Please design the leg for a low floor stand that carries three stacked laboratory cabinets. It joins a horizontal member, 50 mm wide with its underside 80 mm above the floor, to a foot plate 50 mm square with its top 33 mm above the floor. A levelling foot screws up through the middle of that plate. With the foot screwed right in, its M16 stud reaches 70 mm above the floor, and that space must stay free.

The loaded cabinets weigh about 4,500 N. The stand must hold at 10 degrees of tilt, where two of the four legs may carry everything: 2,250 N down each leg, and 4,500 x sin 10° / 2 = 390 N sideways at the floor. Spilt water and 70% ethanol get wiped off it. Yearly need: 800.

A short column with a free middle is wanted, 80 - 33 = 47 mm long. I cut it square from 50 x 50 x 3 mm S235 tube.

The tube's outline matches the 50 mm foot plate and the 50 mm member above, so each joint can be welded along the outside. Its bore is 44 mm, which leaves 14 mm all round the M16 stud. The stud rises 37 mm into the leg and stays 10 mm short of the member.

Stress is low. Straight down it is 2,250 N / 549 mm² = 4 MPa. The sideways force acts 80 mm below the upper weld: 390 N x 80 mm = 31 Nm, over about 8,000 mm³ another 4 MPa.

Powder coat goes on after welding, because the heat would burn it off at both ends.

CAD program (OpenSCAD, mm):

```openscad
// Leg, standing upright. z = 0 is its lower end, on the foot plate, 33 mm above the floor.

$fn = 96;

STAND = 130;
TUBE = 50;
TUBE_WALL = 3;
TUBE_R = 4.5;
FOOT_H = 9;
LEG_PLATE = 16;
LEG_FROM = FOOT_H + 8 + LEG_PLATE;
LEG_H = STAND - TUBE - LEG_FROM;

module rounded_square(w, h, r) {
    offset(r = r)
        square([w - 2 * r, h - 2 * r], center = true);
}

module hollow(w, h, wall, r) {
    difference() {
        rounded_square(w, h, r);
        rounded_square(w - 2 * wall, h - 2 * wall, r - wall);
    }
}

linear_extrude(height = LEG_H)
    hollow(TUBE, TUBE, TUBE_WALL, TUBE_R);
```
